A small robot's drive wheel comes up through a notch in the edge of its flat deck, right beside open circuit boards. The tread sheds dust, which must stay off the boards. Design the cover.

Datum: the deck's top face, with x = 0 over the axle and y measured outward from the robot's middle.
- The notch runs from x = -30 to 30 and from y = 142 to the deck's edge at 167.
- The tyre is 75 mm in diameter and fills y = 145 to 171. Its top stands 3 mm above the deck, and 7.2 mm when the wheel rides over a hump.
- The deck has M4 threads at x = ±40, y = 160.
- Cables run inside y = 140. The robot's outer cover stands at y = 173 and closes that side.
- There is no load beyond the jolts of driving.
- 4,000 a year, one shape for left and right.

The guard only has to keep dust in, so it is a thin hood, injection moulded in ABS; 4,000 a year pays for a simple mould.

The hood is 66 mm long and 11 mm high with 2 mm walls. That leaves 9 mm of height inside, 1.8 mm over the tyre at its highest, and the inner wall stands about 2 mm from the tread. The outer side stays open, because the robot's cover closes it. The hood ends at y = 172, just short of that cover.

The open side needs no slide in the mould. Its edge leans 4°, so the two halves shut against each other on a slope, and the other walls have 2° of draft. Corners are R5 outside and R3 inside, which keeps the wall even. A foot of 92 x 12 x 2.5 mm carries the two screw holes clear of the hood. The shape is symmetrical about the axle, so it fits both sides.

The model, in build123d:

```python
"""Wheel guard. The origin is on the deck, over the robot's middle."""

import math
from build123d import *

CLEAR = {3: 3.4, 4: 4.5, 5: 5.5, 6: 6.6}
GUARD_L, GUARD_Y, GUARD_H, GUARD_T, GUARD_DRAFT = 66, (141, 172), 11, 2, 2  # a hood over each notch keeps the tyre's dust from the boards
GUARD_R, GUARD_ROOT_R, GUARD_SHUT_OFF = 5, 1, 4  # the last is the lean of its open side, where the mould's halves shut
GUARD_SCREWS, GUARD_FOOT = [(-40, 160), (40, 160)], (92, 12, 2.5)


def outline(corners, plane=Plane.XY, inset=0):
    """A closed outline through corners (u, v) or (u, v, radius)."""
    with BuildSketch(plane) as sketch:
        with BuildLine():
            Polyline([c[:2] for c in corners], close=True)
        make_face()
        for u, v, radius in [c for c in corners if len(c) > 2]:
            fillet(sketch.vertices().sort_by_distance((u, v, 0))[0], radius)
        if inset:
            offset(amount=-inset, kind=Kind.INTERSECTION)
    return sketch.sketch


def both_sides(corners):
    """An outline's right half and its mirror image."""
    return corners + [(-c[0], *c[1:]) for c in reversed(corners)]


def holes(points, d, plane=Plane.XY):
    with BuildSketch(plane) as sketch:
        with Locations(points):
            Circle(d / 2)
    return sketch.sketch


def guard_hood(inset=0):
    """The hood's outer body, or the room under it, which is open toward the robot's outer cover."""
    half, y0, y1, top = GUARD_L / 2 - inset, GUARD_Y[0] + inset, GUARD_Y[1] + inset, GUARD_H - inset
    lean, mouth = (top * math.tan(math.radians(angle)) for angle in (GUARD_DRAFT, GUARD_SHUT_OFF))
    with BuildPart() as hood:
        extrude(outline([(y0, 0), (y1, 0), (y1 - mouth, top), (y0 + lean, top)], Plane.YZ), half, both=True)
        extrude(outline(both_sides([(half, 0), (half - lean, top)]), Plane.XZ), y1, both=True, mode=Mode.INTERSECT)
        fillet(hood.edges().filter_by(lambda edge: edge.center().Z > 1 and edge.center().Y < y1 - 1), GUARD_R - inset)
    return hood.part


length, width, thick = GUARD_FOOT
with BuildPart() as guard:
    add(guard_hood())
    with BuildSketch():
        with Locations((0, GUARD_SCREWS[0][1])):
            SlotOverall(length, width)
    extrude(amount=thick, taper=GUARD_DRAFT)
    fillet([foot.edges().sort_by_distance((0, GUARD_SCREWS[0][1], thick))[0] for foot in guard.faces().filter_by(Plane.XY).group_by(Axis.Z)[1]], GUARD_ROOT_R)
    add(guard_hood(GUARD_T), mode=Mode.SUBTRACT)
    extrude(holes(GUARD_SCREWS, CLEAR[4]), thick, mode=Mode.SUBTRACT)

result = guard.part
```
